A camera drone lands on two level skids, on grass, gravel or tarmac. This part covers each end of a skid and is what touches the ground.

- The skid is a smooth phenolic laminate tube, 16 mm outside with a 1 mm wall and 456 mm long, open at its ends.
- At the skid's middle a fitting 19.6 mm across and 44 mm long must stay off flat ground.
- The part may use the last 60 mm of the tube.
- A hard landing puts 40 N on each; if one end touches first, 80 N.
- It must stay on in flight and in handling, yet be replaceable by hand.
- Sun, dust, 0 to 40 °C.
- Yearly quantity: 2,000.

Silicone stays soft over the whole temperature range and stands sunlight, and it can be pressed in one piece as a closed cap. The bore is 15.8 mm, so it stretches 0.2 mm over the 16 mm tube and grips along 29 mm. No glue is needed, and a worn one pulls off. The 2.5 mm end wall stops it on the tube and closes it against dirt.

The ground meets a belly 27 mm across, with 5.6 mm of rubber under the tube. That holds the middle fitting 3.7 mm off flat ground before the rubber and the skid give. With 40 N on each end, 188 mm from the fitting, a phenolic tube (about 7,000 N/mm², 1,331 mm⁴) bends 40 × 188³ / (3 × 7,000 × 1,331) = 9.5 mm, 5.8 mm more than there is, and the fitting strikes the ground. The skid's designer is therefore asked for a carbon fibre tube of the same size, with at least 60,000 N/mm² along its length: that bends 1.1 mm and leaves 2.6 mm for the rubber to give. Silicone of 50 Shore A (about 2.5 N/mm²) takes 1 mm of it: pressed in so far, the belly meets the ground over 13 × 10.4 mm, on average 0.67 mm deep, and bears 2.5 × 0.67 / 5.6 × 13 × 10.4 = 40 N. The fitting then stays 1.6 mm clear. The buffer fits either tube, but until the skid is changed to carbon fibre, the need to keep the fitting off flat ground is not met. The belly is 16 mm long with rounded shoulders, to spread the load of an end that touches first. The mould parts round the belly, its widest place, so both halves draw off freely. A shallow groove runs round near the closed end; the soft silicone gives enough to leave the mould there.

CAD program (FreeCAD, mm):

```python
"""Skid buffer. Origin at the skid's end."""

from math import sin, tan

import FreeCAD as App
import Part
from FreeCAD import Vector

SKID_D = 16
BUFFER_D = 27


def outline(*corners):
    """A face on XZ through corners (u, v) or (u, v, radius)."""
    points, ends, edges = [Vector(c[0], 0, c[1]) for c in corners], [], []
    for k, p in enumerate(points):
        if len(corners[k]) < 3:
            ends.append((p, p, p))
            continue
        radius = corners[k][2]
        back = (points[k - 1] - p).normalize()
        on = (points[(k + 1) % len(points)] - p).normalize()
        half = back.getAngle(on) / 2
        middle = p + (back + on).normalize() * (radius * (1 / sin(half) - 1))
        ends.append((p + back * (radius / tan(half)), middle, p + on * (radius / tan(half))))
    for k, (first, middle, last) in enumerate(ends):
        edges.append(Part.LineSegment(ends[k - 1][2], first).toShape())
        if len(corners[k]) > 2:
            edges.append(Part.Arc(first, middle, last).toShape())
    return Part.Face(Part.Wire(edges))


def turned(*profile):
    """Revolves corners (radius, z) about Z."""
    return outline(*profile).revolve(Vector(0, 0, 0), Vector(0, 0, 1), 360)


r, bore_r = BUFFER_D / 2, SKID_D / 2 - 0.1
result = turned((0, 2.5), (10.8, 2.5, 2.5), (11, -6.4), (10.5, -6.9), (11, -7.4), (r, -10, 3), (r, -26, 3), (10.5, -29), (bore_r, -29), (bore_r, 0), (0, 0))

Part.show(result)
```
